- Shields the inside of a vacuum chamber's water-cooled lid from film growth. It is taken out, blasted clean and put back.
- Datum: middle of the lid's sealing face; depth is measured into the lid.
- The lid has a recess 206 square with 16 mm corner radii. Its four corners are 3 deep and form the seats; the rest is 4 deep.
- Vented M3 button-head screws go into the seats at (±92, ±92). Their heads are 5.7 across and 1.65 high.
- Neither liner nor screws may stand out of the recess.
- Below it lies a wafer chuck at up to 350 °C.
- It meets trimethylaluminium, water vapour and nitrogen under vacuum, and bears no load.
- 40 a year.

Film will grow on whatever faces the wafer, so the liner is a plain plate that comes off with four screws. 316L withstands the vapours and repeated blasting. It is laser cut and electropolished.

Thickness is limited by the recess. The sheet is 0.91 mm and the screw heads add 1.65 mm, 2.56 mm in all, which stays 0.44 mm inside the 3 mm depth. Only the corners touch the lid. Elsewhere a 1 mm gap remains behind the sheet, so less heat passes from it into the cooled lid.

The outline is 202 mm square with 14 mm corner radii, 2 mm smaller than the recess on every side. Even at 350 °C each edge would move out only 101 x 0.000016 x 330 = 0.5 mm, so it stays clear of the recess's walls. The holes for the M3 screws are slots 3.4 mm wide and 5 mm long that point to the middle. Round 3.4 mm holes would be too tight for a hot sheet: each would lie 130 mm from the middle and at 350 °C would move out 130 x 0.000016 x 330 = 0.7 mm, but would have only 0.2 mm of play, so the sheet would bind on its screws and could bow out of the recess. The slots give 1 mm of play. The screws must only be nipped up, so that the sheet can slide.

The part in CadQuery (millimetres):

```python
"""Lid liner. z = 0 is its face toward the chuck, 2.09 mm deep in the lid; +z points into the lid."""

import cadquery as cq

CLEAR = {3: 3.4, 4: 4.5, 5: 5.5, 6: 6.6}
CAVITY_R = 16
RECESS = 206
LINER_T = 0.91
LINER_SCREWS = 184
LINER_SLOT = 5  # lets the hot sheet grow past its screws


result = (
    cq.Workplane("XY")
    .rect(RECESS - 4, RECESS - 4)
    .extrude(LINER_T)
    .edges("|Z")
    .fillet(CAVITY_R - 2)
    .polarArray(LINER_SCREWS / 2**0.5, 45, 360, 4)  # each slot points to the middle
    .slot2D(LINER_SLOT, CLEAR[3])
    .cutThruAll()
)
```
